A control cabinet has one door in each long wall. Both hang at the same end of the cabinet, so from outside one is left-hung and the other right-hung. We need 300 a year, half of each hand.

The opening is 390 wide and 590 high in a 2 mm wall, and the door closes flush with it. 6 mm pins, driven through the ledges at sill and lintel once the door is in place, stand 6 mm up from the sill and down from the lintel, 15 mm in from the side of the opening and 14 mm behind the wall's outer face. Between door and ledges lie a nylon washer 1.5 mm thick at the bottom and a wave washer at the top, 2.5 mm high when free and pressed to about 1.5 mm, which takes up the scatter in height. The bodies of magnetic catches stand on both ledges, from 28 mm behind the outer face.

A filter vent snaps into a 125 mm square cut-out, centred across the door, 202 mm above the sill. A lock keeper and an earth stud will be welded inside. The door opens past 90°. Indoors, dusty.

The pins decide the shape: the door needs a horizontal flange at top and bottom for them to enter. I fold both from the same 2 mm DC01 sheet as the face, at 90°. They are 26 mm deep, which leaves 9 mm of metal behind each pin hole and stays 2 mm clear of the catches.

The face is 384 × 587 mm. That leaves 3 mm at each side and 1.5 mm at top and bottom, where the washers fill the gap. The upright edges stay flat, which leaves room behind them for sealing strips against the dust.

For the two hands I put 6.4 mm pin holes at both ends of both flanges, 12 mm from the edge. A folded door then hangs from either side, and one piece replaces two. Only the welding sets its hand: the lock keeper goes on at the free edge and the earth stud near the pins, so half get them one way round and half the other. The spare pair does no harm.

Laser and brake suit 300 a year without tooling. The door is powder-coated once its keeper and stud are welded on, with the stud masked for earthing.

The part in build123d (millimetres):

```python
"""Door, as it stands when closed: x from its middle, y inward from its outer face, z up from its underside, which is 1.5 above the sill.
DOOR_X, DOOR_Z and LOW_VENT_Z place opening and vent from another origin, on the floor; only their differences count here."""

import math
from typing import NamedTuple
from build123d import *

class Fold(NamedTuple):
    """A sheet folded one way about parallel lines, at an inside radius of one thickness: outside lengths, angles, and where the blank's underside lies."""
    thickness: float
    legs: list
    angles: list
    place: Plane

    def allowance(self, angle):
        return math.radians(angle) * self.thickness * (1 + BEND_K)

    def setback(self, angle):
        return 2 * self.thickness * math.tan(math.radians(angle / 2))

    def x(self, leg, along):
        """Where a place on a leg lies in the blank."""
        return along + sum(length - 2 * self.setback(a) + self.allowance(a) for length, a in zip(self.legs[:leg], self.angles))

    @property
    def length(self):
        return self.x(len(self.angles), self.legs[-1])

    @property
    def bends(self):
        """Start, end and angle of each bend in the blank."""
        return [(self.x(k, self.legs[k] - self.setback(a)), self.x(k + 1, self.setback(a)), a) for k, a in enumerate(self.angles)]


def grid(xs, ys):
    return [(x, y) for x in xs for y in ys]


def both(size, middle=0):
    return middle - size, middle + size


def facing(way, x=0, y=0, z=0):
    """The plane through a point that looks along an axis. Its own x and y are: X, Y on +Z; X, Z on -Y; Y, Z on +X; the opposite ways turn its y over."""
    normal = Vector(*(float(way[0] + "1") * (way[1] == axis) for axis in "XYZ"))
    return Plane((x, y, z), (0, 1, 0) if way[1] == "X" else (1, 0, 0), normal)


PITCH = {3: 0.5, 4: 0.7, 5: 0.8, 6: 1, 8: 1.25, 10: 1.5, 12: 1.75, 16: 2, 18: 1}
EDGE_BREAK = 0.3  # on cut edges that a hand meets
DOWN = (Align.CENTER, Align.CENTER, Align.MAX)
SHEET_T, BEND_K = 2, 0.38
DOOR_X, DOOR_Z, DOOR_GAP, DOOR_FLANGE = (-765, -375), (182, 772), (3, 1.5), 26
PIVOT_IN = (12, 14)  # the door's pins, from its edge and from its face
VENT_CUT = 125
LOW_VENT_Z = 384
DOOR_H = DOOR_Z[1] - DOOR_Z[0] - 2 * DOOR_GAP[1]
DOOR_HALF = (DOOR_X[1] - DOOR_X[0]) / 2 - DOOR_GAP[0]
DOOR = Fold(SHEET_T, [DOOR_FLANGE, DOOR_H, DOOR_FLANGE], [90, 90], Plane((0, DOOR_FLANGE, 0), (0, -1, 0), (0, 0, 1)))
PIVOT_AT = grid(both(DOOR_HALF - PIVOT_IN[0]), [PIVOT_IN[1]])


def panel(xs, ys, radius=0, mode=Mode.ADD):
    """Adds a rectangle between limits to the sketch being built."""
    size = abs(xs[1] - xs[0]), abs(ys[1] - ys[0])
    with Locations((sum(xs) / 2, sum(ys) / 2)):
        RectangleRounded(*size, radius, mode=mode) if radius else Rectangle(*size, mode=mode)


def tap_drill(d):
    return round((d - PITCH[d]) * 20) / 20


def drilled_depth(holes):
    return holes.depth + 3 * PITCH[holes.d] if holes.kind == "tapped" and not holes.through else holes.depth


def drill(*patterns):
    for holes in patterns:
        with Locations(holes.face), Locations(*holes.points):
            Cylinder(holes.d / 2, holes.depth, align=DOWN, mode=Mode.SUBTRACT)
            if drilled_depth(holes) > holes.depth:
                Cylinder(tap_drill(holes.d) / 2, drilled_depth(holes), align=DOWN, mode=Mode.SUBTRACT)
            if holes.kind == "pointed":
                with Locations((0, 0, -holes.depth)):
                    Cone(0, holes.d / 2, 0.3 * holes.d, align=DOWN, mode=Mode.SUBTRACT)
            if holes.counterbore:
                Cylinder(holes.counterbore[0] / 2, holes.counterbore[1], align=DOWN, mode=Mode.SUBTRACT)
            if holes.countersink:
                Cone(0, holes.countersink / 2, holes.countersink / 2, align=DOWN, mode=Mode.SUBTRACT)


def pierce(points, d):
    with Locations(*points):
        Circle(d / 2, mode=Mode.SUBTRACT)


def folded(blank, fold, *patterns):
    t, span = fold.thickness, blank.bounding_box()

    def strip(x0, x1):
        with BuildSketch() as part:
            add(blank)
            panel((x0, x1), (span.min.Y - 1, span.max.Y + 1), mode=Mode.INTERSECT)
        return part.sketch

    at, done = Location(fold.place), 0
    with BuildPart() as sheet:
        for start, end, angle in fold.bends:
            extrude(at * strip(done, start), t, dir=Plane(at).z_dir)
            zone, hinge = strip(start, end).bounding_box(), at * Pos(start, 0, 2 * t)
            with BuildSketch(Plane(at * Location(facing("+X", start)))) as edge:
                panel((zone.min.Y, zone.max.Y), (0, t))
            revolve(edge.sketch, Axis(hinge.position, -Plane(at).y_dir), angle)
            at, done = hinge * Rot(0, -angle, 0) * Pos(-end, 0, -2 * t), end
        extrude(at * strip(done, fold.length), t, dir=Plane(at).z_dir)
        drill(*patterns)
    return sheet.part


def door_blank():
    pin = DOOR_FLANGE - PIVOT_IN[1]
    with BuildSketch() as blank:
        panel((0, DOOR.length), both(DOOR_HALF))
        panel(both(VENT_CUT / 2, DOOR.x(1, LOW_VENT_Z - DOOR_Z[0] - DOOR_GAP[1])), both(VENT_CUT / 2), 1, Mode.SUBTRACT)
        pierce(grid((pin, DOOR.length - pin), [x for x, _ in PIVOT_AT]), 6.4)
    return blank.sketch


piece = folded(door_blank(), DOOR)
thickness = SHEET_T

with BuildPart() as sheet:
    add(piece)
    normals = {}
    for face in sheet.faces():
        for edge in face.edges().filter_by(lambda edge: not edge.is_closed and round(edge.length, 3) != thickness):
            normals.setdefault(edge, []).append(face.normal_at(edge @ 0.5))
    chamfer([edge for edge, (one, other) in normals.items() if one.get_angle(other) > 45], EDGE_BREAK)

result = sheet.part
```
